A screw cap on a centrifuge filter needs a seal under its roof. All positions are from the cap's axis.

The seal lives in a round well 31.4 mm across, above a retaining bead of 30.4 mm bore. With the cap closed, 0.7 mm is left between the roof and the sample vessel's flange, which is 24.6 mm inside and 29.3 outside. With the vessel removed, the cap closes to the same gap on a tube rim, 27.25 inside and 29.45 outside.

Air arrives behind the seal by a groove in the roof, which ends 0.8 mm from the axis, and must get through into the vessel. In an angled rotor, liquid covers the seal's underside from 9.5 mm outward on one side and presses with about 0.05 MPa; none may creep over the flange.

It touches buffer, protein and 70% ethanol, and must snap in by hand or machine. Volume: 300,000 a year.

Two jobs meet here: a tight ring at the edge and an open path in the middle. Closed-cell polyethylene foam does the first with little closing force and does not soak up sample. At 1 mm thick it is squeezed by 0.3 mm, or 30%, in the 0.7 mm gap.

The disc is 31.3 mm across. That leaves 0.05 mm a side in the well, overlaps the bead by 0.45 mm a side, and covers both the flange and the bare rim. Foam bends easily past the bead when it is pushed in.

A 3 mm hole at the centre lets the air through. Its edge is 1.5 mm from the axis, so it uncovers the end of the roof groove, and it stays about 8 mm clear of the liquid.

The hole stays open on the bare tube as well. From it the groove runs on past the disc's edge and through the bead to the thread, so a tube tipped until liquid reaches the hole leaks, though its rim is tight. This disc closes the bare tube only while it stands upright. For storing filtrate there is a second, plain disc, also 31.3 mm across and 1 mm thick but cut without the 3 mm hole. It keeps liquid from the groove and is squeezed on the rim by the same 0.3 mm.

The plain disc needs a cap of its own, supplied with the filter. The cap's designer is asked for a second cap from the same mould in another colour, because in a spin the plain disc would shut off the vessel's air.

A steel-rule die cuts the outline and the hole in one stroke from strip of stock thickness. The plain disc is cut by the same die with the hole's punch left out. Each disc is the same on both faces, so it cannot be fitted upside down; the hole and the cap's colour show which disc goes into which cap.

The model, in build123d:

```python
"""Liners. The vented disc seals on the sample vessel's flange; the plain one, in the storage cap, closes the bare tube."""

from build123d import *

LINER_D = 31.3
LINER_T = 1
VENT_D = 3
ABOVE = (Align.CENTER, Align.CENTER, Align.MIN)

with BuildPart() as plain:  # for the storage cap
    Cylinder(LINER_D / 2, LINER_T, align=ABOVE)

with BuildPart() as liner:  # the same disc with the vent
    add(plain.part)
    Hole(VENT_D / 2)

result = liner.part
```
